A belt in a robot's elbow is fitted and tensioned through a window in a flat cover, 76 mm wide and 88 high. A 45 mm cable tube comes out through the window's middle and turns with the forearm; it and the cables that run on from it stay in place when the window is opened. The window needs a closure against dust and fingers that comes off past the tube. Four M4 threads stand 32 mm to either side of the tube's axis and 52 above and below it. To one side the drive motor's plate may come within 45.4 mm of the axis, and on the other a box begins at 52. We build 300 robots a year.

A one-piece cover could not come off while the cables are there, so the closure is split across the tube's axis. Two equal halves do the job, one turned by 180 degrees, and there is only one part to cut and stock.

Each half is 3 mm 5052 aluminium, laser-cut and powder coated; it carries no load. It is 90 mm wide, which laps the window by 7 mm at the sides and still clears the motor's plate. It reaches 60 mm from the axis and holds with two M4 screws.

The half-round cutout has a diameter of 50.6 mm and stays 2.8 mm off the turning tube. That keeps it from rubbing, but fine dust can pass there. The straight edge is set back 0.3 mm, so the halves never jam against each other.

The model, in build123d:

```python
"""Belt hatch. The upper of two halves round the cable tube."""

import math
from build123d import *

def polar(radius, angle, centre=(0, 0)):
    return centre[0] + radius * math.cos(math.radians(angle)), centre[1] + radius * math.sin(math.radians(angle))


def grid(du, dv, centre=(0, 0)):
    return [(centre[0] + a * du / 2, centre[1] + b * dv / 2) for a, b in ((-1, -1), (1, -1), (1, 1), (-1, 1))]


def oblong(u0, u1, v0, v1, radius):
    return [(u0 + radius, v0 + radius, radius), (u1 - radius, v0 + radius, radius), (u1 - radius, v1 - radius, radius), (u0 + radius, v1 - radius, radius)]


def shifted(points, centre):
    return [(p[0] + centre[0], p[1] + centre[1], *p[2:]) for p in points]


J4_OFFSET = 170
J4 = (0, J4_OFFSET)
CLEAR = {3: 3.4, 4: 4.5, 5: 5.5, 6: 6.6, 8: 9.0, 10: 11.0, 16: 18.0}
HATCH = (45, 60)
HATCH_T = 3
HATCH_GAP = 0.3
HATCH_SCREWS = grid(64, 104, J4)
J4_TUBE_D = 45
EDGE_BUSH = 2
WAY = {"+X": Vector(1, 0, 0), "-X": Vector(-1, 0, 0), "+Y": Vector(0, 1, 0), "-Y": Vector(0, -1, 0), "+Z": Vector(0, 0, 1), "-Z": Vector(0, 0, -1)}


def sign(way):
    return 1 if way[0] == "+" else -1


def point(way, at, uv):
    return Vector(*{"X": (at, *uv[:2]), "Y": (uv[0], at, uv[1]), "Z": (*uv[:2], at)}[way[-1]])


def seat(way, at=0.0, uv=(0, 0), turn=0.0):
    """The place of a piece whose z axis looks along way."""
    return Location(Plane(point(way, at, uv), x_dir=(0, 1, 0) if way[1] == "X" else (1, 0, 0), z_dir=WAY[way])) * Rot(0, 0, turn)


def arcs(outline, inset=0.0):
    """For each circle of an outline: where the band meets it, passes it and leaves it, its radius and the angle that it turns."""
    circles = [(u, v, r - inset) for u, v, r in outline]
    normals = [math.degrees(math.atan2(b[1] - a[1], b[0] - a[0]) - math.acos((a[2] - b[2]) / math.dist(a[:2], b[:2]))) for a, b in zip(circles, circles[1:] + circles[:1])]
    found = []
    for k, (u, v, r) in enumerate(circles):
        sweep = (normals[k] - normals[k - 1]) % 360 - (360 if outline[k][2] < 0 else 0)
        found.append((*(polar(r, normals[k - 1] + sweep * share, (u, v)) for share in (0, 0.5, 1)), r, sweep))
    return found


def band(way, at, outline, inset=0.0):
    """The face inside an outline."""
    if len(outline) == 1:
        return Face(Wire.make_circle(outline[0][2] - inset, Plane(seat(way, at, outline[0]))))
    corners = [[point(way, at, p) for p in corner[:3]] for corner in arcs(outline, inset)]
    edges = [edge for a, b in zip(corners, corners[1:] + corners[:1]) for edge in (Edge.make_three_point_arc(*a), Edge.make_line(a[2], b[0]))]
    face = Face(Wire(edges))
    return face if face.normal_at().dot(WAY[way]) > 0 else -face


def prism(way, start, end, outline, inset=0.0):
    return Solid.extrude(band(way, start, outline, inset), WAY[way] * sign(way) * (end - start))


def plate(way, start, end, outline, *holes):
    """Adds a flat blank with (d, points) holes to the part that is being built."""
    add(prism(way, start, end, outline))
    for d, points in holes:
        add([prism(way, start, end, [(*p, d / 2)]) for p in points], mode=Mode.SUBTRACT)


with BuildPart() as part:
    plate("+Z", 0, HATCH_T, oblong(-HATCH[0], HATCH[0], -HATCH[1], HATCH[1], 8), (J4_TUBE_D + 2 * EDGE_BUSH + 1.6, [(0, 0)]), (CLEAR[4], shifted(HATCH_SCREWS, (0, -J4_OFFSET))))
    split(bisect_by=Plane.XZ.offset(-HATCH_GAP), keep=Keep.BOTTOM)

result = part.part
```
